- 40,000 a year. It joins two terminals of a thyristor module to a cable clamp and a bypass relay, carrying 25 A, and 100 A for 10 s.
- Datum: module centre line, on its terminal faces (z = 0, forward positive).
- Module: M5 terminals at y 5 and -15, pads 12 x 12. A bar of other potential starts at y 19; keep 8 mm away.
- Gate plugs fill x ±10, y -31.5 to -26.5, up to z 12.
- Relay: M5 lug against a face at x -11, hole at y -2, z 17.5; the lug lies on the +x side.
- Next phase: an insulated bar whose side is at x -23.3.
- Transformer window 12.5 x 3.5, y -61 to -83, threaded from the clamp's end; then a housing slot 13.4 x 4.4.
- Clamp: centre y -93.5, jaw 12.6 wide and 15 long, pressing with 6.3 kN.

Everything lies on one line except the gate plugs and the relay, so this is a flat 12 x 3 mm copper strip with one detour and one bent tab. A progressive die makes it, and tin keeps the contacts bright. It runs from y -101, the clamp's far edge, to y 11, which leaves 8 mm to the other bar.

A straight bar would hit the plugs. It steps aside to x -12, 2 mm clear of them, and is 8 mm wide there, which leaves 3.3 mm to the insulated neighbour. That is the smallest plain section: 100 A / 24 mm² = 4.2 A/mm², warming it by less than 1 K in 10 s.

The relay's tab is 14 mm wide and stands 25 mm high, bent with an inside radius of one thickness. All three holes are 5.5 mm for M5. Corners of 1.5 mm suit the punches.

The part in CadQuery (millimetres):

```python
"""Long busbar."""

import cadquery as cq

MODULE_TERMINALS_Y = (25, 5, -15)
GATE_Y = -29
BAR_W, BAR_T, BAR_END, BAR_HOLE, BAR_LAP, BAR_CORNER = 12, 3, 101, 5.5, 6, 1.5
TAB_W = 14
TAB_X = -11
TAB_H = 25
TAB_HOLE_Z = 17.5
LONG_TAB_Y = -2
BAY_X, BAY_L, DETOUR_W = -12, 16, 8  # the bar goes round the gate plugs, 2 clear of them, and is 8 wide there


def step_out(to_x, from_x, middle, length):
    """Corners of a step in a side of the bar, from from_x out to to_x and back."""
    return [(from_x, middle - length / 2), (to_x, middle - length / 2), (to_x, middle + length / 2), (from_x, middle + length / 2)]


x = BAR_W / 2
start, end = -BAR_END, MODULE_TERMINALS_Y[1] + BAR_LAP
tab_x = TAB_X + BAR_T  # the flat bar reaches to here, where the tab's bend begins

# up the outer side, and down the inner one
outer = [(x, start), *step_out(BAY_X, x, GATE_Y, BAY_L), (x, end)]
inner = [
    (-x, start),
    *step_out(BAY_X - DETOUR_W, -x, GATE_Y, BAY_L + 2 * DETOUR_W),
    *step_out(tab_x, -x, LONG_TAB_Y, TAB_W),
    (-x, end),
]

bar = (
    cq.Workplane("XY")
    .polyline(outer + inner[::-1])
    .close()
    .extrude(BAR_T)
    .edges("|Z")
    .filter(lambda e: abs(e.Center().x - tab_x) > 0.01)  # the corners at the tab stay sharp
    .fillet(BAR_CORNER)
)

holes = (
    cq.Workplane("XY")
    .pushPoints([(0, y) for y in MODULE_TERMINALS_Y[1:]])
    .circle(BAR_HOLE / 2)
    .extrude(BAR_T)
)

# sheet bent up into the tab, with inside radius BAR_T
tab = (
    cq.Workplane("XZ", origin=(0, LONG_TAB_Y, 0))
    .moveTo(-x, 0)
    .lineTo(tab_x, 0)
    .tangentArcPoint((TAB_X - BAR_T, 2 * BAR_T), relative=False)
    .lineTo(TAB_X - BAR_T, TAB_H)
    .lineTo(TAB_X, TAB_H)
    .lineTo(TAB_X, 2 * BAR_T)
    .tangentArcPoint((tab_x, BAR_T), relative=False)
    .lineTo(-x, BAR_T)
    .close()
    .extrude(TAB_W / 2, both=True)
)

tab_hole = (
    cq.Workplane("YZ", origin=(TAB_X, LONG_TAB_Y, TAB_HOLE_Z))
    .circle(BAR_HOLE / 2)
    .extrude(-BAR_T)
)

result = bar.cut(holes).union(tab).cut(tab_hole)
```
